The front electronics bay of a small outdoor vehicle, open at the top under a separate cover. It also ties the front axle's carrier to the body.

Datum: bottom middle of the rear face; x forward, z up.
- Body frame behind, 167 wide: M4 screws at y ±67, z 8 and 64; 5 mm pegs at y ±45, z 13; cables through 18 mm at y 66, z 38.
- Axle carrier below, tapering to 76 wide at x 172: M4 threads at x 42, y ±50 and x 120, y ±32; pegs at x 42, y ±30. A grommet for a 12 mm hole in a 1.5 mm wall sits at x 96, y 18.
- Cover: its top plane falls 24.7° from x 8, z 94; M3 screws at x 28.5, y ±63 and x 78.5, y ±49.
- Receiver 35 × 22 and connector 36 × 9, kept off the floor.
- Load: 100 N rearward, 45 below the floor and up to 190 to either side.
- Rain. 100 a year.

Sloping walls, lugs and bosses in one thin shell suit PA12 powder printing: no supports, no mould, and finer steps on the slopes than filament leaves.

The shell has 2.5 mm walls and tapers over the axle carrier. A blow of 100 N, 45 mm below the floor, tries to open the top of the rear joint. On the upper screws at z 64 that is 100 × 45/64 = 70 N, or 35 N each. Struck 190 mm off centre, the far pair takes another 100 × 108/149 = 72 N. M4 inserts in solid bosses carry both.

Printed pieces shrink unevenly, so each pair of pegs gets one round hole and one slot pointing at it. The floor screws pass 4.8 mm holes.

The cover's seam drops below the roof along the sides and rises again to the front, so the tip stays part of the shell. Behind the seam a 1.5 mm lip stands 4 mm high and turns water back out. What still gets in leaves by two 3 mm drains, while receiver and connector sit on blocks 8.5 mm above the floor.

The part in build123d (millimetres):

```python
"""Nose shell.

The origin lies on the ground midway between the vehicle's axles: the brief's datum is at x 66, y 0, z 122.
Bonnet, bulkhead and chin are the brief's cover, body frame and axle carrier. The tail is the vehicle's other end, which shares some of these functions.
"""

from functools import cache
from math import cos, hypot, radians, sin, tan
from build123d import *

WALL = 2.5  # printed shells
PEG_D, PEG_PLAY = 5, 0.3  # pegs that locate the printed pieces on each other
PEG_SLOT = 1.2  # where one piece has both pegs of a pair, the second stands in a slot, so much longer than wide, for the prints' shrinkage
AXLE_X = 162
MID_X, MID_Y, BELLY, TOP = 66, 83.5, 122, 216
SHELL_SCREW_Y, SHELL_SCREW_ZS, SHELL_GRIP = 67, (130, 186), 6
HARNESS_Y, HARNESS_Z, HARNESS_D = 66, 160, 18  # cable way into the body frame
GROMMET_HOLE = 12
GROMMET_D = 16
GROMMET_WALL = 1.5
END_X = 239
NOSE_Y, NOSE_R, NOSE_BREAK, NOSE_FALL, NOSE_FACET, NOSE_TIP_FACET = 39.5, 14, 74, 24.7, 8, 3.5
BONNET_DROP, BONNET_KNEE_X, BONNET_RISE = 18.5, 179.5, 14.5
BONNET_SCREWS_XY = ((94.5, 63), (144.5, 49))
LIP_T, LIP_H, LIP_PLAY, DRAIN_X, DRAIN_Y, DRAIN_D = 1.5, 4, 0.5, 84, 45, 3  # the lips behind the covers' seams, and the drains under them
BOARD_Z = 133
RECEIVER_X, RECEIVER_Y, RECEIVER_SIZE, SHELF_Z = 125, -14, (35, 22, 12), BOARD_Z  # the shelves keep the electrics off the floor
COUPLER_X, COUPLER_Y, COUPLER_SIZE = 116, 12, (18, 9, 7)  # each half of the front axle's connector
FRONT_WAY_Y, REAR_WAY_X, REAR_WAY_Y = 18, -168, 50  # motor leads
CASE_TOP = 95
INSERT = {3: 5, 4: 6, 5: 7}
COARSE = {3: 3.6, 4: 4.8}  # ISO 273 coarse, for screws that stand far apart in two printed pieces
SIDES = (-1, 1)
DOWN = (Align.CENTER, Align.CENTER, Align.MAX)
CUT = Mode.SUBTRACT


def at(x, y, z, way=(0, 0, 1)):
    """A place whose z axis points out of the work."""
    return Location(Plane((x, y, z), z_dir=way))


def sunk(places, depth):
    return [place * Pos(0, 0, -depth) for place in places]


def falling(x, z, angle):
    """The plane through x, z that falls toward +x."""
    return Plane((x, 0, z), x_dir=(cos(radians(angle)), 0, -sin(radians(angle))), z_dir=(sin(radians(angle)), 0, cos(radians(angle))))


def both_sides(half):
    """An outline that is symmetric about the x axis, from its left half."""
    return [*half, *[(x, -y) for x, y in half[::-1]]]


def outline(points):
    """The points of a face, always counter-clockwise."""
    turn = sum(a[0] * b[1] - b[0] * a[1] for a, b in zip(points, [*points[1:], points[0]]))
    return list(points) if turn > 0 else list(points)[::-1]


def polygon(points, mode=Mode.ADD):
    return Polygon(*outline(points), align=None, mode=mode)


def block(xs, ys, zs, mode=Mode.ADD):
    with Locations([(sum(xs) / 2, sum(ys) / 2, sum(zs) / 2)]):
        Box(abs(xs[1] - xs[0]), abs(ys[1] - ys[0]), abs(zs[1] - zs[0]), mode=mode)


def holes(places, d, depth):
    with Locations(*places):
        Cylinder(d / 2, depth, align=DOWN, mode=CUT)


def lead_in(places, d, size=0.4):
    with Locations(*places):
        Cone(d / 2, d / 2 + size, size, align=DOWN, mode=CUT)


def peg_seats(first, second, depth, mouth=0):
    """A round hole for the first peg, and for the second a slot that points at it."""
    d, seat = PEG_D + PEG_PLAY, Plane(second.position, x_dir=first.position - second.position, z_dir=Plane(second).z_dir)
    holes([first], d, depth)
    with BuildSketch(seat) as slot:
        SlotCenterToCenter(PEG_SLOT, d)
    extrude(slot.sketch, -depth, mode=CUT)
    if mouth:
        lead_in([first], d, mouth)
        with BuildSketch(seat) as flare:
            SlotCenterToCenter(PEG_SLOT, d + 2 * mouth)
        extrude(flare.sketch, -mouth, taper=45, mode=CUT)


def insert_seats(places, m):
    holes(places, m + 1, INSERT[m] + 2.5)


def grommet_seats(places):
    holes(places, GROMMET_HOLE, WALL)
    holes(sunk(places, GROMMET_WALL), GROMMET_D + 2, WALL - GROMMET_WALL)


def half_width(x, tip_y, inset=0):
    """Half the width of the nose or tail at x."""
    taper = (MID_Y - tip_y) / (END_X - MID_X)
    return MID_Y - taper * (x - MID_X) - inset * hypot(1, taper)


def plan(tip_y, r, start=MID_X, inset=0, short=None):
    """The nose or tail from above, tapering toward +x."""
    end = END_X - (inset if short is None else short)
    with BuildSketch() as sketch:
        polygon(both_sides([(start, half_width(start, tip_y, inset)), (end, half_width(end, tip_y, inset))]))
        fillet(sketch.vertices().group_by(Axis.X)[-1], r)
    return sketch.sketch


NOSE_ROOF = falling(NOSE_BREAK, TOP, NOSE_FALL)


def on_roof(roof, x, y):
    return at(x, y, TOP - (x - roof.origin.X) * roof.z_dir.X / roof.z_dir.Z, roof.z_dir)


SHELL_SCREWS = [at(end * (MID_X - SHELL_GRIP), side * SHELL_SCREW_Y, z, (-end, 0, 0)) for end in SIDES for side in SIDES for z in SHELL_SCREW_ZS]
SHELL_PEGS = [at(end * (MID_X + WALL), side * 45, 135, (end, 0, 0)) for end in SIDES for side in SIDES]
CHIN_PEGS = [at(108, side * 30, BELLY + WALL) for side in SIDES]
COVER_SINK, COVER_SEAT = 0.4, WALL + 0.1  # the seats lie a little deeper than the wall, for the steps of the printed slopes
BONNET_SCREWS = sunk([on_roof(NOSE_ROOF, x, side * y) for x, y in BONNET_SCREWS_XY for side in SIDES], COVER_SINK)
CHIN_SCREWS = [at(x, side * y, BELLY + WALL) for x, y in ((108, 50), (186, 32)) for side in SIDES]
GROMMETS = [at(AXLE_X, FRONT_WAY_Y, CASE_TOP), at(REAR_WAY_X, REAR_WAY_Y, BELLY), at(AXLE_X, FRONT_WAY_Y, BELLY + WALL)]


@cache
def hull(tip_y, r, break_x, fall, bevel, tip_bevel, wall=0):
    """The nose or tail as one solid, or with a wall the room inside it. A bevel runs round its sloping roof."""
    roof = falling(break_x, TOP, fall).offset(-wall)
    drop = bevel * cos(radians(fall)) - 0.4 * wall
    with BuildPart() as crown:
        extrude(plan(tip_y, max(r - 0.6 * bevel - wall, 2), MID_X, bevel + 0.6 * wall, tip_bevel + wall), TOP + 20)
        split(bisect_by=roof, keep=Keep.BOTTOM)
    with BuildPart() as solid:
        extrude(Pos(0, 0, BELLY + wall) * plan(tip_y, r - wall, MID_X, wall), TOP)
        split(bisect_by=roof.offset(-drop), keep=Keep.BOTTOM)
        loft([part.faces().filter_by(roof)[0] for part in (solid, crown)], ruled=True)
        split(bisect_by=Plane.XY.offset(TOP - wall), keep=Keep.BOTTOM)
    return solid.part


NOSE = (NOSE_Y, NOSE_R, NOSE_BREAK, NOSE_FALL, NOSE_FACET, NOSE_TIP_FACET)


def bonnet_cut(gap):
    """All that lies above the bonnet's seam."""
    seam = lambda x: TOP - BONNET_DROP + gap - (x - NOSE_BREAK) * tan(radians(NOSE_FALL))
    rise = seam(BONNET_KNEE_X) + (END_X - BONNET_KNEE_X) * tan(radians(BONNET_RISE))
    with BuildPart() as room:
        with BuildSketch(Plane.XZ):
            polygon([(MID_X, seam(MID_X)), (BONNET_KNEE_X, seam(BONNET_KNEE_X)), (END_X, rise), (END_X, TOP + 9), (MID_X, TOP + 9)])
        extrude(amount=MID_Y + 9, both=True)
    return room.part


def shell_end(end, top):
    """Inside a shell that is being built: the wall and the screw bosses that meet the bulkhead."""
    block((MID_X, MID_X + WALL), (1.5 - MID_Y, MID_Y - 1.5), (BELLY, top))
    for side in SIDES:
        with BuildSketch(Plane.XZ.offset(side * SHELL_SCREW_Y)) as section:
            low, high = SHELL_SCREW_ZS
            polygon([(MID_X, BELLY), (MID_X + 10, BELLY), (MID_X + 10, low + 5.5), (MID_X, low + 5.5)])
            polygon([(MID_X, high - 16), (MID_X + 10, high - 5), (MID_X + 10, high + 5.5), (MID_X, high + 5.5)])
        extrude(section.sketch, 5.5, both=True)
    insert_seats(sunk(SHELL_SCREWS[4:], SHELL_GRIP), 4)
    peg_seats(*SHELL_PEGS[2:], WALL)
    holes([at(MID_X, end * HARNESS_Y, HARNESS_Z, (-1, 0, 0))], HARNESS_D, 10)


with BuildPart() as rim:  # where the bonnet's wall and bevel lie
    add(bonnet_cut(0))
    add(hull(*NOSE, WALL + 0.3), mode=CUT)
    extrude(plan(NOSE_Y, 5, MID_X, NOSE_FACET + WALL), TOP, mode=CUT)
with BuildPart() as lugs:  # under the bonnet screws
    for place in BONNET_SCREWS:
        x, y, z = place.position
        side, wall_y = y / abs(y), half_width(x - 9, NOSE_Y, WALL) + 1
        with BuildSketch(Plane.YZ.offset(x - 9)):
            polygon([(y - side * 5, z + 6), (y - side * 5, z - 14), (side * wall_y, z - 20 - wall_y + abs(y)), (side * wall_y, z + 6)])
        extrude(amount=13)
    add(hull(*NOSE, WALL / 2), mode=Mode.INTERSECT)
    split(bisect_by=NOSE_ROOF.offset(-COVER_SEAT), keep=Keep.BOTTOM)
    add(rim.part, mode=CUT)
with BuildPart() as groove:
    add(bonnet_cut(0))
    add(hull(*NOSE, WALL + LIP_PLAY), mode=CUT)
with BuildPart() as lip:  # rises behind the bonnet's seam and turns the roof's water back out
    add(hull(*NOSE, WALL / 2))
    add(hull(*NOSE, WALL + LIP_PLAY + LIP_T), mode=CUT)
    add(bonnet_cut(-LIP_H), mode=Mode.INTERSECT)
    add(bonnet_cut(LIP_H), mode=CUT)
    add(groove.part, mode=CUT)
with BuildPart() as shell:
    add(hull(*NOSE))
    add(hull(*NOSE, WALL), mode=CUT)
    add(bonnet_cut(0), mode=CUT)
    add(lugs.part)
    add(lip.part)
    shell_end(1, TOP - BONNET_DROP + 2)
    insert_seats(sunk(BONNET_SCREWS, COVER_SEAT - COVER_SINK), 3)
    holes(CHIN_SCREWS, COARSE[4], WALL)
    peg_seats(*CHIN_PEGS, WALL)
    # Cable way, drains and shelves
    grommet_seats(GROMMETS[2:])
    holes([at(DRAIN_X, side * DRAIN_Y, BELLY + WALL) for side in SIDES], DRAIN_D, WALL)
    for x, y, (length, width, _) in ((RECEIVER_X, RECEIVER_Y, RECEIVER_SIZE), (COUPLER_X - COUPLER_SIZE[0] / 2, COUPLER_Y, COUPLER_SIZE)):
        with Locations((x, y, SHELF_Z)):
            Box(length - 4, width - 2, SHELF_Z - BELLY - 1, align=DOWN)

result = shell.part
```
